Between a robot's forearm tube and its wrist sits a fork. Its root is the part wanted here: it joins the tube to two side plates and houses the tilt drive. Distances run back from the wrist axis, heights from the tube's axis.

- Side plates: flat, 39 mm left and right of the middle, about 90 mm high. Each has six M5 screws: at 150 and 173, 32.5 mm above and below the axis, and at 265, 20 mm above and below. Two 6 mm dowels sit at 161.5, 35 mm above and below.
- Tube: 68 mm outside, its end at 269. It has six M6 threads on a 56 mm circle: three at the left and three at the right, level and 45° up and down.
- Gearbox: 52 mm diameter, lying across the fork at 168, with 1.5 mm of travel either way.
- Motor: 60 mm square, across the fork at 225 and 4 mm low, with 2.5 mm of travel either way. Its plug reaches 33 mm above the axis.
- A 6.5 mm cable comes out of the tube and must pass over the motor.
- An end plate closes the front at 140. A 12 mm post on it reaches back to 178, 21 mm below the axis and 28 mm right of the middle.
- Load at the tube's end: 70 N m bending, 27 N m twist.
- IP54; 300 a year.

I mill one U-shaped block of 6061, 78 mm wide and 90 high, that is open to the front. One piece keeps both side faces parallel and needs no sealed joints at top and bottom.

The inside has two widths. Round the gearbox it is 55 mm high, 1.5 mm clear above and below it, and 0.5 mm below the end plate's post. That leaves limbs 17.5 mm thick, which take the 6 mm dowels and four of the six M5 threads for each side plate; the other two are in the back wall. Round the motor it opens to 78 mm with 6 mm walls, for plug and cable. At the end of its travel the motor is 0.5 mm off the back wall.

The back wall is 14 mm thick. A seat 3 mm deep centres the tube, and the six screws go in from inside, with sunk heads. Since they stand in two side groups, the top is free for a slot that lifts the cable over the motor.

The U is milled from both sides, and the tube's seat and screw holes from back and front.

The model, in CadQuery:

```python
"""Fork body. X runs back from the wrist axis, Y up from the tube's axis, Z to the left."""

import math
import cadquery as cq

CLEARANCE = {3: 3.4, 4: 4.5, 5: 5.5, 6: 6.6, 8: 9}
COUNTERBORE = {3: 6.5, 4: 8, 5: 10, 6: 11, 8: 15}
LEAD_IN = 0.5
TUBE_D = 68
TUBE_PCD = 56
FORK_X = 39
FORK_H = 45
CROTCH, CROTCH_T, FORK_WALL, FORK_BACK, FORK_BACK_T, TUBE_PILOT = 132, 8, 6, 272, 14, 3
FORK_SCREWS = [(w, s * v) for w, v in ((150, 32.5), (173, 32.5), (265, 20)) for s in (1, -1)]
FORK_THROAT = 27.5
FORK_STEP = 180
FORK_DOWELS = [(161.5, 35), (161.5, -35)]


def polar(radius, angle):
    return (radius * math.cos(math.radians(angle)), radius * math.sin(math.radians(angle)))


TUBE_SCREWS = [polar(TUBE_PCD / 2, turn + step) for turn in (0, 180) for step in (-45, 0, 45)]


def flank(side, x):
    """A face at that distance from the middle plane; its Z points outward."""
    return cq.Workplane(cq.Plane(origin=(0, 0, side * x), xDir=(1, 0, 0), normal=(0, 0, side)))


def ahead(x):
    """A face that looks along -X; its X is the piece's Z."""
    return cq.Workplane("ZY", origin=(x, 0, 0))


def behind(x):
    """A face that looks along X; its X is the piece's Y."""
    return cq.Workplane("YZ", origin=(x, 0, 0))


front, inner, wall = CROTCH + CROTCH_T, FORK_H - FORK_WALL, FORK_BACK - FORK_BACK_T
inside = [(front, FORK_THROAT, 2), (FORK_STEP, FORK_THROAT, 2.5), (FORK_STEP, inner, 8.5), (wall, inner, 8.5)]
upper = [(FORK_BACK, FORK_H - 9, 1), (FORK_BACK - 24, FORK_H, 20), (front, FORK_H, 0), *inside]
corners = upper + [(w, -v, r) for w, v, r in upper[::-1]]

body = cq.Workplane("XY").polyline([(w, v) for w, v, _ in corners]).close().extrude(FORK_X, both=True)
for w, v, r in corners:
    if r:
        body = body.edges(cq.selectors.NearestToPointSelector((w, v, 0))).fillet(r)

# the tube's seat, with a lead-in
body = body.copyWorkplane(behind(FORK_BACK)).circle(TUBE_D / 2).cutBlind(-TUBE_PILOT)
body = body.faces(">X").edges("%CIRCLE").chamfer(LEAD_IN)

body = body.copyWorkplane(behind(FORK_BACK)).hole(36, FORK_BACK_T)
body = (
    body.copyWorkplane(behind(FORK_BACK))
    .center(13, 0)
    .slot2D(26 + 12, 12)
    .cutBlind(-FORK_BACK_T - 2)  # the cable rises over the motor
)
body = (
    body.copyWorkplane(ahead(wall))
    .pushPoints(TUBE_SCREWS)
    .cboreHole(CLEARANCE[6], COUNTERBORE[6], 6, FORK_BACK_T)
)
for side in (1, -1):
    body = body.copyWorkplane(flank(side, FORK_X)).pushPoints(FORK_SCREWS).hole(5, 11)
    body = body.copyWorkplane(flank(side, FORK_X)).pushPoints(FORK_DOWELS).cskHole(6, 6 + 2 * LEAD_IN, 90, 9)

result = body
```
